- Job: the frame of a linear stage. It carries the guide rail, both screw supports and the load, and bolts to a flat bed with M5 screws from above.
- Datum: motor end y = 0, centreline x = 0, bed z = 0. End plates stand at y = 0 and 388 and must not touch the base.
- Rail: 24 wide, 300 long, underside at z = 10, M4 screws at 40 pitch from y = 85 to 365.
- Motor-end support: 60 wide, y = 0 to 74, on z = 13. M5 threads at x = ±22.5, y = 18 and 60; 4 mm dowels at (-25.5, 9) and (25.5, 69).
- Far support: 60 wide, y = 376 to 388, on z = 13. M5 at x = ±17.5 and dowels at x = ±25.5, all at y = 382.
- A carriage body 50 wide passes above z = 20; its 80 wide wings pass above z = 49.5. The guide block that joins it to the rail, 40 wide, passes above z = 13.4.
- Side fittings: sliding M3 nuts, and a strip 17.8 high centred at z = 30.5.
- Loads: 25 kg; 1,450 N along y at z = 42.
- 1,500 a year.

Everything here shares one long section, so the base is a 6063-T6 extrusion, sawn, milled and anodised. At 1,500 a year the die is justified.

A U channel, 75 mm outside and 61 mm inside, takes the 60 mm supports. Its walls stop at 48.5 mm, 1 mm under the wings.

The rail sits in a milled groove 3 mm deep. The -x flank is the datum, and the other has 0.15 mm of play, so the rail is pressed one way while it is screwed down. About 8 mm of floor remains below for the M4 threads. The dowel holes are reamed in the groove's set-up, which ties both supports to the rail.

Six counterbored M5 holes at 120 mm pitch hold the base to the bed, with 6 mm of metal under each head. The side T-slots are 5.75 mm high inside, so a 5.5 mm nut slides but cannot turn. Each end stops 0.3 mm short of its plate.

The part in CadQuery (millimetres):

```python
"""Base."""

import cadquery as cq

CLEAR = {3: 3.4, 4: 4.5, 5: 5.5}
COUNTERBORE = {3: 6.5, 4: 8, 5: 9.5}
edge_break = 0.4
end_play = 0.3  # base and cover stop short of both end plates, which seat on housing and end block alone
base_w, base_h, base_len, base_r = 75, 48.5, 388, 4
channel_w = 61
foot_w, foot_h = 69, 4.8  # the foot is set in under the sides
ledge_w, ledge_h = 72.6, 5.8
relief_w, relief_h, relief_slope = 26.5, 2, 3  # under the middle of base and end plates
floor_z, floor_w, gutter_z = 13, 56, 12.3  # milled lands for housing and end block
rail_z, rail_play = 10, 0.15  # milled groove with the 3 high shoulders of an MGW12 rail; its -x flank is the datum
tslot_z, tslot_mouth, tslot_lip, tslot_h, tslot_depth = 13, 4, 1.5, 5.75, 4.5  # keeps ISO 4032 M3 nuts from turning: 5.5 over flats, 6.01 over corners
strip_z = 30.5
strip_h = 14.6
strip_lip = 1
strip_groove_depth = 2.3
strip_undercut = 1.8
rim_h, rim_groove_h, rim_groove_depth, rib_h = 4, 2.5, 1.2, 1.5  # inside the top of each wall
hollow_depth, hollow_z = 2, 19  # the walls are thinner below the rib
bolt_x, end_bolt_x, bolt_sink = 22.5, 17.5, 7  # M5 rows through the floor
pin_x, pin_relief_d = 25.5, 4.5  # dowels set housing and end block to the rail; their holes are reamed in one set-up with its groove
mount_first, mount_pitch, mount_count = 108, 120, 3  # holes that bolt the stage down
flange_t = 12
dowel_in = 6
dowel_press = 3.98
housing_len = 74
housing_bolts_y, housing_pins_y = (18, 60), (9, 69)
end_block_t = 12
rail_w = 24
rail_pitch = 40
rail_holes = 8
rail_thread = 4
base_end = flange_t + base_len
housing_end = flange_t + housing_len
end_block_y = base_end - end_block_t
rail_y = (housing_end + end_block_y) / 2
rail_ys = [rail_y + (k - (rail_holes - 1) / 2) * rail_pitch for k in range(rail_holes)]


def pairs(*points):
    """Each point and its mirror image in x."""
    return [(side * x, other) for x, other in points for side in (-1, 1)]


housing_bolts = pairs(*[(bolt_x, y) for y in housing_bolts_y])
housing_pins = list(zip((-pin_x, pin_x), housing_pins_y))
end_bolts = pairs((end_bolt_x, end_block_t / 2))
end_pins = pairs((pin_x, end_block_t / 2))
base_bolts = housing_bolts + [(x, base_len - y) for x, y in end_bolts]
base_pins = housing_pins + [(x, base_len - y) for x, y in end_pins]
mount_holes = pairs(*[(bolt_x, mount_first + k * mount_pitch) for k in range(mount_count)])
rail_taps = [(0, y - flange_t) for y in rail_ys]


def symmetric(half):
    """A section from the corners (x, z, radius) of its right half, listed from the bottom up."""
    points = half + [(-x, z, r) for x, z, r in reversed(half)]
    face = cq.Face.makeFromWires(cq.Wire.makePolygon([cq.Vector(x, z, 0) for x, z, _ in points], close=True))
    for radius in sorted({r for _, _, r in points if r}):
        corners = [cq.Vector(x, z, 0) for x, z, r in points if r == radius]
        vertices = face.Vertices()
        face = face.fillet2D(radius, [min(vertices, key=lambda v: (v.Center() - corner).Length) for corner in corners])
    return cq.Sketch().face(face.outerWire())


def base_section():
    side, inner = base_w / 2, channel_w / 2
    lip, back = side - tslot_lip, side - tslot_depth
    mouth, seat = strip_h / 2, strip_h / 2 + strip_undercut
    keeper, bed = side - strip_lip, side - strip_groove_depth
    groove_top = base_h - rim_h
    rib_top = groove_top - rim_groove_h
    return symmetric([
        (relief_w / 2 - relief_slope, relief_h, 2), (relief_w / 2, 0, 2), (foot_w / 2, 0, 0.4), (foot_w / 2, foot_h, 0.4),
        (ledge_w / 2, foot_h, 0.4), (ledge_w / 2, ledge_h, 0.4), (side, ledge_h, 0.4),
        (side, tslot_z - tslot_mouth / 2, 0.4), (lip, tslot_z - tslot_mouth / 2, 0.4), (lip, tslot_z - tslot_h / 2, 0.2), (back, tslot_z - tslot_h / 2, 0.4),
        (back, tslot_z + tslot_h / 2, 0.4), (lip, tslot_z + tslot_h / 2, 0.2), (lip, tslot_z + tslot_mouth / 2, 0.4), (side, tslot_z + tslot_mouth / 2, 0.4),
        (side, strip_z - mouth, 0.4), (keeper, strip_z - mouth, 0.4), (keeper, strip_z - seat, 0.4), (bed, strip_z - seat, 0.4),
        (bed, strip_z + seat, 0.4), (keeper, strip_z + seat, 0.4), (keeper, strip_z + mouth, 0.4), (side, strip_z + mouth, 0.4),
        (side, base_h, base_r), (inner, base_h, 0.8),
        (inner, groove_top, 0.4), (inner + rim_groove_depth, groove_top, 0.4), (inner + rim_groove_depth, rib_top, 0.4), (inner, rib_top, 0.4),
        (inner, rib_top - rib_h, 0.4), (inner + hollow_depth, rib_top - rib_h - hollow_depth, 2), (inner + hollow_depth, hollow_z + hollow_depth, 2), (inner, hollow_z, 2),
        (inner, gutter_z, 0.4), (floor_w / 2, gutter_z, 0.4), (floor_w / 2, floor_z, 0),
    ])


# The groove for the rail: the datum flank at -x, a lead-in on both.
datum, free, flank = -rail_w / 2, rail_w / 2 + rail_play, floor_z - edge_break
rail_groove = (
    cq.Workplane("XZ")
    .polyline([(datum, rail_z), (free, rail_z), (free, flank), (free + edge_break, floor_z), (datum - edge_break, floor_z), (datum, flank)])
    .close()
    .extrude(-base_len)
)

rail_seat = cq.Workplane("XY", origin=(0, 0, rail_z))
floor = cq.Workplane("XY", origin=(0, 0, floor_z))
underside = cq.Workplane("YX")  # looks up from below; its points are (y, x)

base = (
    cq.Workplane("XZ", origin=(0, end_play, 0))
    .placeSketch(base_section())
    .extrude(-(base_len - 2 * end_play))
    .cut(rail_groove)
)
base = (
    base.copyWorkplane(rail_seat)
    .pushPoints(rail_taps)
    .cskHole(rail_thread, rail_thread + 2 * edge_break, 90, depth=rail_z)
)
base = (
    base.copyWorkplane(floor)
    .pushPoints(mount_holes)
    .cboreHole(CLEAR[5], COUNTERBORE[5], bolt_sink, depth=floor_z)
)
base = (
    base.copyWorkplane(underside)
    .pushPoints([(y, x) for x, y in base_bolts])
    .cboreHole(CLEAR[5], COUNTERBORE[5], bolt_sink, depth=floor_z)
)
base = (
    base.copyWorkplane(floor)
    .pushPoints(base_pins)
    .cskHole(dowel_press, dowel_press + 2 * edge_break, 90, depth=floor_z)
)
# a dowel passes freely from below, up to its seat
base = (
    base.copyWorkplane(underside)
    .pushPoints([(y, x) for x, y in base_pins])
    .hole(pin_relief_d, depth=floor_z - dowel_in)
)

result = base
```
